At the back of a robot's drive, this part carries the circuit board and encoder past the brake, and leads the board's heat into the motor housing. Heights run from its board face toward the motor; angles are about the axis.

- Brake: 96 mm across, from 10 to 25. M3 threads at 60°, 180° and 300° on a 72 mm circle.
- Motor housing: a 97 mm seat from 25 to 30.5, coated with heat paste.
- Read heads: 64 mm across, from 4 to 7.5, centred. A 63 mm ring spins between them and the brake.
- Encoder ring's bearing: 37 mm outside, from 1 to 5.
- Board: M3 screws on 72 mm at 48°, 132° and 270°. Three supports with 3 mm pegs at (±37.5, 7) and (30, −24).
- Leads leave at 28° (encoder), 152° (brake) and 90° (motor: three of 2.8 mm, 13 mm apart).
- 1,000 a year.

Heat and centring both want one unbroken piece, so I turn a cup from 6061-T6, then drill and slot it.

Its end is 10 mm thick, with a pocket 6 mm deep for the read heads and a seat for the 37 mm bearing behind a 1 mm lip. Those seats and the skirt share one axis, so the encoder lines up with the motor.

The skirt is 100 mm outside with a wall of 1.4 mm. It clears the brake by 0.6 mm and slides 5 mm onto the motor housing. Even with the slots taken out, about 370 mm² of metal is left. Over the 15 mm from end wall to seat, every 10 W costs 10 × 0.015 / (167 × 0.00037) = 2.4 K if it spreads evenly. Heat paste must fill the 0.08 mm gap round the seat: at 1 W/mK it adds 10 × 0.00008 / (1 × 0.00127) = 0.6 K, where air would add 24 K.

Three slots open toward the motor, so the leads can stay attached when the cup is pulled off. The screws for the brake are sunk, which leaves the board's side flat.

CAD program (build123d, mm):

```python
"""Large heat sink. Its board face lies at Z = -118, and Z runs toward the motor."""

import math
from dataclasses import dataclass, field
from functools import cache
from typing import NamedTuple
from build123d import *

EDGE = 0.5  # lead-in chamfers
SLIP, MILLED_SLIP = 0.04, 0.16  # play of a pilot or a bonded seat, on the diameter; of a pilot in a milled bore
PITCH = {2.5: 0.45, 3: 0.5, 4: 0.7, 5: 0.8, 6: 1, 8: 1.25, 10: 1.5}
FINE = {8: 1, 12: 1, 16: 1.5, 25: 1.5}  # the pitches of the sockets' threads
CLEAR = {2.5: 2.9, 3: 3.4, 4: 4.5, 5: 5.5, 6: 6.6, 8: 9, 10: 11}
HEAD = {2.5: (4.5, 2), 3: (5.5, 2.5), 4: (7, 3), 5: (8.5, 4), 6: (10, 5), 8: (13, 6), 10: (16, 8)}  # ISO 4762: head, key
BOARD_T, SPACER, ENCODER_H, SEAL_W, PILOT, DOWEL = 1.6, 3, 10, 4, 1.5, 4
JOURNAL_FIT = 0.01
SHIM = 0.5  # the middle one of a set from 0.2 to 0.8
NUT_THREAD = 7
SINK_WALL = 1.5
SINK_SKIRT = 5
SINK_FLOOR = 4
SINK_SLOT = 10
SINK_LIP = 1
RING_T = 1.5
RING_GAP = 0.5
RING_LIP = 0.8  # the heat sink and the read heads' carrier each reach so far over the outer ring of the output encoder ring's bearing
TUBE_GRIND = 0.1
REST = (5, 3, 4)  # a nylon post under a board: its diameter, and the diameter and length of its peg
TERMINAL_PINS = {7: (5.87, 2), 10: (4.43, 3)}
LEAD_PLAY = 1  # round a motor's leads in their window


@dataclass(frozen=True)
class Drive:
    """A drive cartridge. Z runs toward its output, from the face that it is screwed to. Bolt circles are (diameter, thread, count)."""
    name: str
    gear: int  # size of the strain wave set
    ratio: int
    torque: tuple  # rated, peak
    motor: tuple  # watts, rated and peak torque; the gear passes three quarters of them
    brake_nm: float
    body_d: float
    flange_d: float
    flange_t: float
    mount: tuple
    bearing: tuple  # crossed roller: bore, race, width
    link: tuple
    sensor: tuple  # rim diameter, rim thickness, hub diameter, inner radius and width of the slots, width and count of the spokes
    bulkhead: tuple  # thickness, eye
    spline: tuple  # rigid spline: diameter, width, pilot
    gear_bolts: tuple
    cup: tuple  # flexible spline: diameter, length, thickness of its boss
    cup_bolts: tuple
    stator: tuple  # diameter, bore, length, end turns of its tooth coils; the air gap bears about 16 kPa at the rated torque
    rotor: tuple  # thickness of its rim (magnets and back iron), of its web and of its hub
    shaft: tuple  # journal, bore
    ball: tuple  # name, outside, width
    seal_d: float
    hub_seal: float  # its width
    nut: tuple  # seal nut: thread, pitch, seat of its seal
    tube: tuple  # outside, wall
    ring_ball: tuple  # the output encoder ring's bearing: name, bore, outside
    bundle: tuple  # the cables in the tube: radius of their ring, diameter of the bus's cores
    brake: tuple  # diameter, height, wall of its hub
    rear_bolts: tuple
    leads: tuple  # the three phases: diameter, pitch, mm2 of their lugs
    grams: tuple  # rigid spline, flexible spline, wave generator, stator, rotor, brake

    bearing_top = property(lambda s: s.flange_t + s.bearing[2])
    nose = property(lambda s: s.bearing_top + s.sensor[1])
    cup_top = property(lambda s: s.flange_t + s.cup[2] + 1)
    gear_end = property(lambda s: s.cup_top - s.cup[1])
    spline_top = property(lambda s: s.gear_end + s.spline[1])
    wave_end = property(lambda s: s.gear_end + PILOT + 1)
    web_end = property(lambda s: s.gear_end - 4)
    plate_end = property(lambda s: s.gear_end + PILOT - SEAL_W - 1 - s.ball[2])
    front_ball = property(lambda s: s.plate_end - SHIM)
    stator_top = property(lambda s: s.plate_end - 1)
    stator_end = property(lambda s: s.stator_top - s.stator[2])
    wall_top = property(lambda s: s.stator_end - 1)
    rear_ball = property(lambda s: s.wall_top - s.ball[2])
    motor_end = property(lambda s: s.wall_top - s.ball[2] - 1.5)
    brake_end = property(lambda s: s.motor_end - s.brake[1])
    encoder_end = property(lambda s: s.brake_end - ENCODER_H)
    board_top = property(lambda s: s.encoder_end - SPACER)
    board_face = property(lambda s: s.board_top - BOARD_T)
    tube_d = property(lambda s: s.tube[0] - TUBE_GRIND)
    tube_end = property(lambda s: s.encoder_end + RING_GAP)
    fast_ring = property(lambda s: s.brake_end - RING_GAP - RING_T)  # the backs of the encoder's two rings
    slow_ring = property(lambda s: s.fast_ring - RING_GAP - RING_T)
    ring_seat = property(lambda s: s.encoder_end + SINK_LIP)
    brake_hub = property(lambda s: s.seat_d / 2 + s.brake[2])
    eye_end = property(lambda s: s.nose - 4)
    tube_top = property(lambda s: s.eye_end - 0.6)
    motor_flange = property(lambda s: s.gear_bolts[1] + 1)
    motor_d = property(lambda s: s.stator[0] + 5)
    skirt_d = property(lambda s: s.flange_d + 1.5)
    lead_y = property(lambda s: round(math.sqrt((s.stator[0] / 2 - 2 - s.leads[0] / 2) ** 2 - s.leads[1] ** 2), 1))
    lead_xs = property(lambda s: [k * s.leads[1] for k in (1, 0, -1)])
    lead_window = property(lambda s: 2 * (s.leads[1] + LEAD_PLAY) + s.leads[0])
    shaft_end = property(lambda s: s.fast_ring + RING_GAP)
    seat_top = property(lambda s: s.spline_top - 0.5)
    shaft_top = property(lambda s: s.spline_top + NUT_THREAD - 0.5)
    nut_top = property(lambda s: s.spline_top + NUT_THREAD + SEAL_W + 0.5)
    nut_flats = property(lambda s: s.nut[2] + 6)
    seat_d = property(lambda s: s.shaft[0] - 1)
    lip_d = property(lambda s: s.seal_d - 2)
    eye_d = property(lambda s: s.tube[0] - 1)
    boss_bore = property(lambda s: 1.2 * s.tube[0])
    brake_pilot = property(lambda s: s.ball[1] + 3)
    sink_seat = property(lambda s: s.brake[0] + 1)
    sink_d = property(lambda s: s.sink_seat + 2 * SINK_WALL)
    sink_floor = property(lambda s: s.encoder_end + SINK_FLOOR)
    encoder_d = property(lambda s: s.rear_bolts[0] - 8)
    bundle_d = property(lambda s: 2 * s.bundle[0] + max(s.bundle[1], 4) - 0.2)
    mount_dowel = property(lambda s: min(s.mount[1], DOWEL))


LARGE = Drive("Large", 40, 120, (345, 738), (1450, 3.85, 8.3), 7, body_d=136, flange_d=154, flange_t=12, mount=(145, 5, 12), bearing=(72, 118, 18), link=(84, 8, 8),
              sensor=(100, 8, 60, 30.5, 4, 6, 8), bulkhead=(7, 68), spline=(135, 17, 108), gear_bolts=(120, 6, 12), cup=(102, 53, 6), cup_bolts=(45, 10, 8),
              stator=(104, 74, 38, 5), rotor=(5, 4, 2.5), shaft=(35, 27), ball=("6807", 47, 7), seal_d=42, hub_seal=8, nut=(33, 1, 35), tube=(25, 1.5), ring_ball=("6706", 30, 37), bundle=(5, 4.4),
              brake=(96, 15, 4), rear_bolts=(72, 3, 3), leads=(2.8, 13, 2.5), grams=(720, 170, 800, 910, 350, 600))
MEDIUM = Drive("Medium", 32, 120, (178, 433), (880, 2, 4.85), 3.2, body_d=111, flange_d=126, flange_t=8, mount=(119, 4, 12), bearing=(58, 96, 15), link=(70, 8, 6),
               sensor=(86, 7, 48, 24.5, 3, 5, 6), bulkhead=(9, 56), spline=(110, 14, 88), gear_bolts=(100, 5, 12), cup=(82, 44, 5), cup_bolts=(36, 8, 8),
               stator=(85, 60, 34, 5), rotor=(4.5, 3, 2), shaft=(30, 22), ball=("6806", 42, 7), seal_d=37, hub_seal=4, nut=(28, 1, 30), tube=(20, 1), ring_ball=("6705", 25, 32), bundle=(3.8, 2.7),
               brake=(82, 15, 4), rear_bolts=(72, 3, 3), leads=(2.4, 13, 2.5), grams=(400, 95, 400, 540, 200, 420))
SMALL = Drive("Small", 20, 100, (44, 96), (380, 0.6, 1.3), 1, body_d=72, flange_d=86, flange_t=5, mount=(80, 3, 8), bearing=(45, 68, 12), link=(54, 4, 6),
              sensor=(64, 6, 35, 18, 3, 4, 6), bulkhead=(5, 44), spline=(70, 7.5, 54), gear_bolts=(62, 3, 12), cup=(51, 33.5, 4), cup_bolts=(25, 5, 8),
              stator=(50, 36, 24, 2.5), rotor=(3, 2, 1.5), shaft=(20, 16), ball=("6704", 27, 4), seal_d=26, hub_seal=4, nut=(18, 0.5, 21), tube=(15, 1), ring_ball=("6703", 17, 23), bundle=(3.8, 2.7),
              brake=(54, 12, 1.5), rear_bolts=(44, 2.5, 3), leads=(1.6, 8.6, 1), grams=(90, 35, 60, 130, 60, 140))
SINK_ANGLE = 60


def polar(radius, angle, z=0):
    return Vector(radius * math.cos(math.radians(angle)), radius * math.sin(math.radians(angle)), z)


def circle_of(bolts, start=None):
    """The (x, y) of a bolt circle; left to itself it straddles the Y axis."""
    pcd, _, count = bolts
    start = 90 + 180 / count if start is None else start
    return [tuple(polar(pcd / 2, start + 360 * k / count))[:2] for k in range(count)]


def broken(points, size=EDGE):
    """A turned outline of (radius, z) with its outside corners chamfered."""
    turn = math.copysign(1, sum(a[0] * b[1] - b[0] * a[1] for a, b in zip(points, points[1:] + points[:1])))
    out = []
    for a, p, b in zip(points[-1:] + points, points, points[1:] + points[:1]):
        u, v = Vector(a[:2]) - Vector(p[:2]), Vector(b[:2]) - Vector(p[:2])
        cut = min(size, 0.3 * u.length, 0.3 * v.length)
        if turn * v.cross(u).Z > 0.9 * u.length * v.length and p[0] > 0:
            out += [tuple(round(c, 3) for c in Vector(p) + w.normalized() * cut)[:2] for w in (u, v)]
        else:
            out.append(p)
    return out


def turned(points, plane=Plane.XY):
    """An outline of (radius, z) revolved about the plane's normal. A third number is the radius of the arc that leads to that point."""
    with BuildPart(mode=Mode.PRIVATE) as part:
        with BuildSketch(Plane.XZ):
            with BuildLine():
                for a, b in zip(points, points[1:] + points[:1]):
                    RadiusArc(a[:2], b[:2], b[2]) if len(b) > 2 else Line(a[:2], b)
            make_face()
        revolve(axis=Axis.Z)
    return part.part.solid().moved(plane.location)


class Holes(NamedTuple):
    """Holes down from the face of a plane. thread: how deep they are tapped; seat: counterbore diameter and depth."""
    plane: Plane
    spots: list
    d: float
    depth: float
    thread: float = 0
    blind: bool = False
    seat: tuple = ()
    reamed: bool = False
    fine: bool = False

    @property
    def pitch(self):
        return (FINE if self.fine else PITCH)[self.d]

    @property
    def drill(self):
        return round(self.d - self.pitch, 2 if self.d < 4 else 1) if self.thread else self.d

    def solids(self):
        r, wide = self.drill / 2, self.seat[0] / 2 if self.seat else self.d / 2
        outline = [(0, 0.2), (wide, 0.2)] + ([(wide, -self.seat[1]), (self.d / 2, -self.seat[1])] if self.seat else [])
        outline += [(self.d / 2, -self.thread), (r, -self.thread)] if self.thread and self.blind else []
        end = r if self.blind else self.d / 2
        tool = turned(outline + [(end, -self.depth), (0, -self.depth - self.blind * r * math.tan(math.radians(20)))])
        return [tool.moved(self.plane.location * Pos(x, y)) for x, y in self.spots]


def drill(*groups):
    for holes in groups:
        add(holes.solids(), mode=Mode.SUBTRACT)


def up(z):
    return Plane.XY.offset(z)


def down(z):
    return Plane((0, 0, z), x_dir=(1, 0, 0), z_dir=(0, 0, -1))


def reach(form, start, way, wall=0, far=170):
    """Where a line from inside a form comes out."""
    near, step = 0, 4
    while form(*(start + way * (near + step)), wall) < 0 and near < far:
        near += step
    x, y, z, u, v, w = *start, *way
    for _ in range(16):
        step /= 2
        near += step * (form(x + u * (near + step), y + v * (near + step), z + w * (near + step), wall) < 0)
    return start + way * near


def outline(form, plane, inset=0, count=40):
    """The line in which a plane cuts a skin, moved in by the inset, as (x, y) on that plane."""
    ends = [plane.to_local_coords(reach(form, plane.origin, plane.y_dir * way)).Y for way in (1, -1)]
    middle, wide = plane.from_local_coords((0, sum(ends) / 2)), (ends[0] - ends[1]) / 2
    narrow = (reach(form, middle, plane.x_dir) - middle).length
    ways = [plane.x_dir * narrow * math.cos(2 * math.pi * k / count) + plane.y_dir * wide * math.sin(2 * math.pi * k / count) for k in range(count)]
    rim = [plane.to_local_coords(reach(form, middle, way.normalized())) for way in ways]
    return [tuple(p + Vector(a.Y - b.Y, b.X - a.X).normalized() * inset)[:2] for a, p, b in zip(rim[-1:] + rim, rim, rim[1:] + rim[:1])]


def heat_sink_outline(s):
    seat, bore, room, top = (s.ring_ball[2] - JOURNAL_FIT) / 2, (s.sink_seat + MILLED_SLIP) / 2, (s.encoder_d + SLIP) / 2, s.motor_end + SINK_SKIRT
    lip = s.ring_ball[2] / 2 - RING_LIP
    return broken([(lip, s.encoder_end), (s.sink_d / 2, s.encoder_end), (s.sink_d / 2, top), (bore, top), (bore, s.brake_end), (room, s.brake_end), (room, s.sink_floor), (seat, s.sink_floor),
                   (seat, s.ring_seat), (lip, s.ring_seat)], 0.3)


def heat_sink_holes(s):
    d, through, face = s.rear_bolts[1], ENCODER_H + 0.2, down(s.encoder_end)
    spots, rests = ([(-x, -y) for x, y in places] for places in (board_of(s).spots, board_of(s).rests))
    return [Holes(face, circle_of(s.rear_bolts, -SINK_ANGLE), CLEAR[d], through, seat=sunk(d)), Holes(face, spots, d, through, through)] + [Holes(face, rests, REST[1], REST[2] + 1, blind=True)] * bool(rests)


def heat_sink_slots(s):
    """For the leads of encoder, brake and motor: angle, the radius that the slot opens to, its floor and its width."""
    angle = lambda name: 180 - board_of(s).bearing(name)
    return [(angle("encoder"), s.encoder_d / 2, s.sink_floor + 0.5, SINK_SLOT), (angle("brake"), s.sink_seat / 2, s.brake_end + 0.5, SINK_SLOT), (90, s.lead_y, s.motor_end - LEAD_PLAY, s.lead_window)]


@cache
def make_heat_sink(s):
    """It leads the board's heat past the brake into the motor housing, on which it centres the read heads and the output ring's bearing."""
    with BuildPart() as part:
        add(turned(heat_sink_outline(s)))
        for angle, inner, floor, width in heat_sink_slots(s):
            with BuildSketch(up(floor)):
                with PolarLocations(inner - 2, 1, angle):
                    Rectangle(s.sink_d / 2, width, align=(Align.MIN, Align.CENTER))
            extrude(amount=s.brake[1] + ENCODER_H + SINK_SKIRT, mode=Mode.SUBTRACT)
        drill(*heat_sink_holes(s))
    return part.part


class Terminal(NamedTuple):
    """A tinned brass post for ring lugs, soldered to a board. A square one stands on pins, a round one on a spigot."""
    at: Vector  # the middle of its top, over the board's face
    thread: float
    across: float
    hole: float = 0  # in the board, under it
    spigot: bool = False

    name = property(lambda t: f"Terminal M{t.thread}x{t.at.Z:g}")
    threads = property(lambda t: Holes(up(t.at.Z), [(0, 0)], t.thread, *[min(t.at.Z + (BOARD_T - 0.2) * t.spigot, 2.5 * t.thread)] * 2))
    place = property(lambda t: Pos(t.at.X, t.at.Y) * Rot(0, 0, 0 if t.hole else math.degrees(math.atan2(t.at.Y, t.at.X))))

    @property
    def pins(self):
        pitch, count = TERMINAL_PINS[self.across]
        return GridLocations(pitch, pitch, count, count)


@dataclass(frozen=True, eq=False)
class Board:
    """A round circuit board with a hole for the cables. Its ports are the mouths of its sockets, over its face."""
    d: float
    eye: float
    spots: list
    screw: float
    ports: dict
    terminals: dict = field(default_factory=dict)
    pegs: tuple = ()  # other holes: x, y, diameter
    pad: tuple = ()  # the gap pad under the bridge: width, depth, and the y of its middle
    rests: tuple = ()  # where posts take the push on its terminals
    flat: float = 0  # of its eye, which keeps the grommet from turning

    def bearing(self, name):
        return math.degrees(math.atan2(self.ports[name].Y, self.ports[name].X))


def both_ways(port):
    """The link cable runs through a board: one socket serves the cable tube, the one opposite the link."""
    return dict(link=port, far_link=Vector(-port.X, port.Y, port.Z))


def phase_row(s, y, high, *post):
    return {phase: Terminal(Vector(x, y, high), *post) for x, phase in zip(s.lead_xs, "uvw")}


def rear_spots(s, *angles):
    return [tuple(polar(s.rear_bolts[0] / 2, angle))[:2] for angle in angles]


UPRIGHT, LYING = 4.2, 1.5  # how high the mouths of the signal sockets are
BUS_POST = 15  # the joint board's terminals hold the bare lugs clear of the capacitors' cans and vents
JOINT_BOARD = Board(MEDIUM.sink_d, 20, rear_spots(LARGE, 48, 132, 270), LARGE.rear_bolts[1],
                    dict(**both_ways(polar(28, 170, UPRIGHT)), gauge=polar(19, 165, UPRIGHT), spare=polar(37, 0, 3), encoder=polar(41, 152, LYING), brake=polar(41, 28, LYING)),
                    dict(plus=Terminal(polar(36, 243, BUS_POST), 4, 7), minus=Terminal(polar(36, 297, BUS_POST), 5, 10), branch=Terminal(polar(36, 199, BUS_POST), 3, 7), **phase_row(LARGE, 32.5, 5, 4, 7, 4.3)),
                    pad=(40, 10.5, 22), rests=((37.5, 7), (-37.5, 7), (-30, -24)))
WRIST_BOARD = Board(SMALL.sink_d, 16, rear_spots(SMALL, 30, 150, 270), SMALL.rear_bolts[1],
                    dict(**both_ways(polar(24, 210, UPRIGHT)), gauge=polar(14.5, 172, UPRIGHT), encoder=polar(27.5, 174, LYING), brake=polar(27.5, 6, LYING)),
                    dict(plus=Terminal(polar(23.5, 245, 8), 3, 6, 4.4, True), minus=Terminal(polar(23.5, 295, 8), 4, 8.2, 5.4, True), **phase_row(SMALL, 22, 3, 3, 6, 4.4, True)),
                    pad=(26, 7, 14.5), flat=0.6)


def board_of(s):
    return WRIST_BOARD if s is SMALL else JOINT_BOARD


def sunk(d):
    return HEAD[d][0] + 0.5, d + 0.5


result = make_heat_sink(LARGE)
```
